The upper cover of a shelf-carrying robot closes the body round its turntable and down both flanks. It gets knocked, and must come off upward over the turntable for service. Quantity: 1,500 a year.

From the robot's upright middle axis and the floor:
- Turntable: 389 mm radius, top at 271 mm. It rises 60 mm and then shows a skirt of 387 mm radius, whose lower edge is at 262 mm. No gap may open there.
- End panels: they meet the cover at a radius of 494 mm and a height of 234 mm, and carry its rim on a ledge.
- Frame sills: on each side two M5 threads at a height of 51 mm, 178 mm ahead of and behind the middle. Their pads are upright and 410.5 mm from the middle plane; the threads are square to the flanks, which lean in by 3 degrees.
- A flat trim panel on each flank: M3 screws at a height of 88 mm, 132 mm either way, and at 184 mm, 139 mm either way.

It is one moulding in PC-ABS, 3.5 mm thick and painted: a domed ring with a cheek down each flank. PC-ABS takes knocks, and the flanks' 3 degrees of lean serve as draft.

The mouth has a radius of 392 mm, which leaves 3 mm round the turntable and lets the cover lift off over it. There the edge turns down in a collar from 266 to 256 mm. The raised skirt ends at 262, so the two still overlap by 4 mm. The collar also stiffens the ring where it is weakest: beside the flanks only about 12 mm remain between mouth and side.

The cheeks reach down to 41 mm and are held by four M5 screws, all from outside. Their holes are 6.6 mm wide, so the cover can be shifted 0.8 mm fore and aft to even out the gap. The pads are upright and the cheeks lean, so a cheek meets each pad at its top, 58 mm up, and stands 0.4 mm off it at the screw; the wall gives that much as the screw is tightened. Eight 3.4 mm holes take the trim panels. The cheeks' ends slant by 24 degrees.

The model, in build123d:

```python
"""Top shell."""

import math
from functools import cache
from build123d import *

LENGTH, WIDTH, HEIGHT = 1095, 830, 275
CLEARANCE = 25  # under the frame
SILL_Z = 58
WALL = 3.5  # moulded covers
FLANK_X = 414
FLANK_LEAN = 3
CROWN, DOME, SHOULDER, CREASE, FOOT = (370, 270), (440, 255), (494, 234), (520, 209), (531, SILL_Z)  # radius and height, down the body
SHOULDER_BLEND, CREASE_BLEND, EDGE_BLEND = 50, 18, 12
CHEEK_Z, CHEEK_Y, CHEEK_SLANT, CHEEK_CORNER, CHEEK_TOP = 41, 200, 24, 36, 222  # the shell's flank: lower edge, its half length, its slanted seams
CHEEK_SCREW_Y, CHEEK_SCREW_Z, CHEEK_HOLE = 178, 51, 6.6  # the wide holes let the shell be centred on the turntable
COLLAR_GAP, COLLAR_T, COLLAR_Z, SHELL_TOP = 3, 3, 256, 266  # the shell turns down round the turntable
SIDE_SCREWS = [(y * s, z) for y, z in ((132, 88), (139, 184)) for s in (-1, 1)]
DISC_R = 389
DRAFT = 2
CLEAR = {3: 3.4, 4: 4.5, 5: 5.5, 6: 6.6, 8: 9, 10: 11, 12: 12.5}
UP = (Align.CENTER, Align.CENTER, Align.MIN)
SIDES = (-1, 1)


def sin(degrees):
    return math.sin(math.radians(degrees))


def cos(degrees):
    return math.cos(math.radians(degrees))


def tan(degrees):
    return math.tan(math.radians(degrees))


def both(*points):
    """The points and their twins on the other side of the robot."""
    return [(s * p[0], *p[1:]) for p in points for s in SIDES]


def rounded_outline(points):
    """A face through corners (x, y, radius)."""
    with BuildSketch() as flat:
        Polygon(*[p[:2] for p in points], align=None)
        for x, y, radius in points:
            if radius:
                fillet(flat.vertices().sort_by_distance((x, y, 0))[0], radius)
    return flat.sketch


def flank_plane(side=1):
    """The outside of a flank, facing out; its y is the height."""
    return Plane((side * (FLANK_X + SILL_Z * tan(FLANK_LEAN)), 0, 0), x_dir=(0, side, 0), z_dir=(side * cos(FLANK_LEAN), 0, sin(FLANK_LEAN)))


@cache
def skin(grow=0.0, toe=0):
    """The body's outer form, grown or shrunk all round; with toe its flanks close in toward the rear."""
    hem = (FOOT[0] + (FOOT[0] - CREASE[0]) * FOOT[1] / (CREASE[1] - FOOT[1]), 0)
    dome = Edge.make_three_point_arc(CROWN, DOME, SHOULDER)
    bevel, wall = (Vector(CREASE) - Vector(SHOULDER)).normalized(), (Vector(hem) - Vector(CREASE)).normalized()
    ways = [(CROWN, dome % 0, dome % 0), (dome @ 0.5, dome % 0.5, dome % 0.5), (SHOULDER, dome % 1, bevel), (CREASE, bevel, wall), (hem, wall, wall)]
    crown, middle, shoulder, crease, hem = (Vector(p) + Vector(0, 0, grow / (1 + a.dot(b))).cross(a + b) for p, a, b in ways)
    with BuildPart() as form:
        with BuildSketch(Plane.YZ) as section:
            with BuildLine():
                ThreePointArc(crown, middle, shoulder)
                Polyline(shoulder, crease, hem, (0, hem.Y), (0, crown.Y), crown)
            make_face()
            for corner, radius in ((shoulder, SHOULDER_BLEND), (crease, CREASE_BLEND)):
                fillet(section.vertices().sort_by_distance(corner)[0], radius + grow)
        revolve(axis=Axis.Z)
        for side in SIDES:
            flank = Plane((side * FLANK_X, -CHEEK_Y, SILL_Z), z_dir=(side, -tan(toe), tan(FLANK_LEAN)))
            with Locations(flank.offset(grow)):
                Box(2 * LENGTH, 2 * LENGTH, WIDTH, align=UP, mode=Mode.SUBTRACT)
        flanks = [f for f in form.faces().filter_by(GeomType.PLANE) if abs(f.normal_at().X) > 0.9]
        fillet([e for f in flanks for e in f.edges() if e.center().Z > CLEARANCE], EDGE_BLEND + grow)
    return form.part


@cache
def shell_zone(grow=0.0):
    """The share of the skin that is the top shell's: the dome and the two cheeks."""
    top_y = CHEEK_Y + (CHEEK_TOP - CHEEK_Z) * tan(CHEEK_SLANT)
    half = [(CHEEK_Y, CHEEK_Z, CHEEK_CORNER), (top_y, CHEEK_TOP, 0), (LENGTH, CHEEK_TOP, 0), (LENGTH, HEIGHT + 20, 0)]
    outline = rounded_outline(half + [(-y, z, r) for y, z, r in reversed(half)])
    with BuildPart() as zone:
        with BuildSketch(Plane.YZ):
            add(outline)
            if grow:
                offset(amount=grow, kind=Kind.INTERSECTION)
        extrude(amount=WIDTH, both=True)
        rim = SHOULDER[0] + grow
        Cone(rim - SHOULDER[1] * tan(2), rim + (HEIGHT + 10 - SHOULDER[1]) * tan(2), HEIGHT + 10, align=UP, mode=Mode.INTERSECT)
    return zone.part


@cache
def shell_moulding():
    outer, inner, zone, mouth, depth = skin(), skin(-WALL), shell_zone(), DISC_R + COLLAR_GAP, SHELL_TOP - COLLAR_Z
    with BuildPart() as room:
        add(inner)
        with Locations((0, 0, COLLAR_Z)):
            Cone(mouth + COLLAR_T - depth * tan(DRAFT), mouth + COLLAR_T, depth, align=UP, mode=Mode.SUBTRACT)
    with BuildPart() as shell:
        add(outer)
        add(room.part, mode=Mode.SUBTRACT)
        split(bisect_by=Plane.XY.offset(SHELL_TOP), keep=Keep.BOTTOM)
        with Locations((0, 0, COLLAR_Z)):
            Cone(mouth + depth * tan(DRAFT), mouth, depth, align=UP, mode=Mode.SUBTRACT)
        add(zone, mode=Mode.INTERSECT)
    return shell.part


moulding = shell_moulding()
with BuildPart() as shell:
    add(moulding)
    with BuildSketch(*[flank_plane(side).offset(1) for side in SIDES]):
        with Locations(*both((CHEEK_SCREW_Y, CHEEK_SCREW_Z))):
            Circle(CHEEK_HOLE / 2)
        with Locations(*SIDE_SCREWS):
            Circle(CLEAR[3] / 2)
    extrude(amount=-WALL - 2, mode=Mode.SUBTRACT)

result = shell.part
```
